- A spring-driven pusher must stop at a set place when there is no wafer to catch it. This part moves with the pusher and meets two fixed stop screws.
- Datum: pusher axis.
- It sits between two rods in line: the cylinder's, 5 mm across and tapped M3 x 6 deep, and a push rod of 6 mm with an M3 stud 7.5 mm long that passes through the part.
- Stop screws: parallel to the axis at y ±12, hexagon heads 5.5 across flats, adjustable along the axis.
- Load: 8.2 N of spring in all, arriving at 50 mm/s with about 50 g of moving parts.
- Room: the base plate lies 6.7 mm below the axis, the cover 11.8 mm above.
- Dry, clean air; 300 a year.

All this part does is spread the pusher's stop over two screw heads, so a flat plate is enough: 304 stainless, laser-cut, deburred and passivated.

It is 31 mm long. The heads' corners reach 12 + 3.2 = 15.2 mm from the axis, and the plate's ends lie at 15.5 mm, so each head bears fully. At 10 mm high it clears the base plate by 1.7 mm.

The thickness of 2.5 mm suits the stud: 7.5 - 2.5 leaves 5 mm of it in a thread 6 mm deep, so the rods clamp the plate before the stud reaches the bottom.

Strength isn't the limit. With 4.1 N at each end, 12 mm from the axis, the stress across the 3.4 mm hole is 49 / (6.6 x 2.5² / 6) = 7 MPa at rest. The blow is harder. Beyond the push rod's edge each end is a 9 mm cantilever of 3 x 193,000 x 13 / 9³ = 10,300 N/mm, so the two make about 2 x 10⁷ N/m, and 0.05 kg at 0.05 m/s peaks at 0.05 x √(0.05 x 2 x 10⁷) = 50 N. With the spring that is 58 N, or 51 MPa, a quarter of the 205 MPa at which 304 yields.

The centre hole is a plain 3.4 mm clearance hole, and the corners are rounded to 1.5 mm.

The part in CadQuery (millimetres):

```python
"""Stop plate."""

import cadquery as cq

CLEAR = {1.6: 1.8, 2: 2.2, 2.5: 2.9, 3: 3.4, 4: 4.5}
PLATE_T, PLATE_W, PLATE_H, PLATE_R = 2.5, 31, 10, 1.5  # the stop plate, clamped between the two rods


def cut_sheet(length, width, radius, thickness):
    return (
        cq.Workplane("XY")
        .rect(length, width)
        .extrude(thickness)
        .edges("|Z")
        .fillet(radius)
    )


plate = cut_sheet(PLATE_H, PLATE_W, PLATE_R, PLATE_T).faces(">Z").workplane(origin=(0, 0, 0)).hole(CLEAR[3])

result = plate
```
